- Five teaching keys for a robot's wrist, pressed with a finger, often gloved and wet with coolant. The mat must also keep the water out (IP54).
- Datum: the top of the keypad board, 44 mm across; x and y from its centre.
- Switches: 5.05 mm high, at (0, 0), (±14, 0) and (0, ±14).
- Cap above: inner face at 7 mm, outer face at 9.5 mm over the keys and 10 mm around them. It has a 9 mm hole over each switch.
- Two round screw bosses, 4.8 to 5 mm across, run from cap to board at (11.5, 11.5) and (−11.5, −11.5).
- The board is screwed to these bosses and can press the part against the cap.
- Needed: 1,000 a year.

Silicone gives keys, springs and seal in one piece, pressed in a two-part mould. All five keys stand on one 1.2 mm web, so no water path opens between them.

The web's rim is a wall 1.5 mm thick that stands on the board. It carries a 0.4 mm bead on top and is 0.4 mm too long at its foot. Clamped into the 7 mm gap it is squeezed by 0.8 mm and seals against the cap. The two boss holes are 4.5 mm, so they grip the bosses and close there as well.

The keys are 8.2 to 8.4 mm across and leave about 0.4 mm all round in their holes, so they do not bind. Once clamped, they stand 1.1 to 1.5 mm above the cap's surface at that place. Under each, a stub 3 mm across ends 0.2 to 0.6 mm above its switch once clamped, so the squeeze cannot press a key by itself.

CAD program (build123d, mm):

```python
"""Key mat. Five teaching keys on one web, whose rim stands on the keypad board and presses a sealing bead on the cap. It is drawn at its free height."""

from build123d import *

CAP_WALL = 3
KEY_D, KEYS = 9, ((0, 0), (14, 0), (0, 14), (-14, 0), (0, -14))  # teaching keys
KEY_GAP, KEY_PROUD = 0.2, 1
MAT_BEAD, MAT_FOOT, MAT_HOLE = 0.4, 0.4, 4.5  # the key mat's rim is squeezed by bead and foot together, and its holes grip the two bosses
KEYPAD_D, KEYPAD_DEPTH, SWITCH_H, KEYPAD_SCREWS = 44, 7, 5.05, ((11.5, 11.5), (-11.5, -11.5))


def outline(points, plane=Plane.XZ):
    """A closed sketch through the points; a list among them is one smooth curve."""
    with BuildSketch(plane) as sketch:
        with BuildLine():
            last = points[0]
            for step in [*points[1:], points[0]]:
                if isinstance(step, list):
                    Spline(last, *step)
                else:
                    Line(last, step)
                last = step[-1] if isinstance(step, list) else step
        make_face()
    return sketch.sketch


def spun(points):
    return Solid.revolve(outline(points).face(), 360, Axis.Z)


r, web = KEYPAD_D / 2, KEYPAD_DEPTH - 1.2
tip, top = SWITCH_H + KEY_GAP + MAT_BEAD, KEYPAD_DEPTH + CAP_WALL + KEY_PROUD
bead = [(r - 0.1, KEYPAD_DEPTH), (r - 0.5, KEYPAD_DEPTH + MAT_BEAD), (r - 1.2, KEYPAD_DEPTH + MAT_BEAD), (r - 1.6, KEYPAD_DEPTH)]
with BuildPart() as mat:
    revolve(outline([(0, web), (r - 1.6, web), (r - 1.5, -MAT_FOOT), (r, -MAT_FOOT), *bead, (0, KEYPAD_DEPTH)]), Axis.Z)
    with Locations(*KEYS):
        add(spun([(0, tip), (1.4, tip), (1.5, web), (KEY_D / 2 - 0.3, web), (KEY_D / 2 - 0.4, top), (0, top)]))
    with Locations(*KEYPAD_SCREWS):
        Hole(MAT_HOLE / 2)

result = mat.part
```
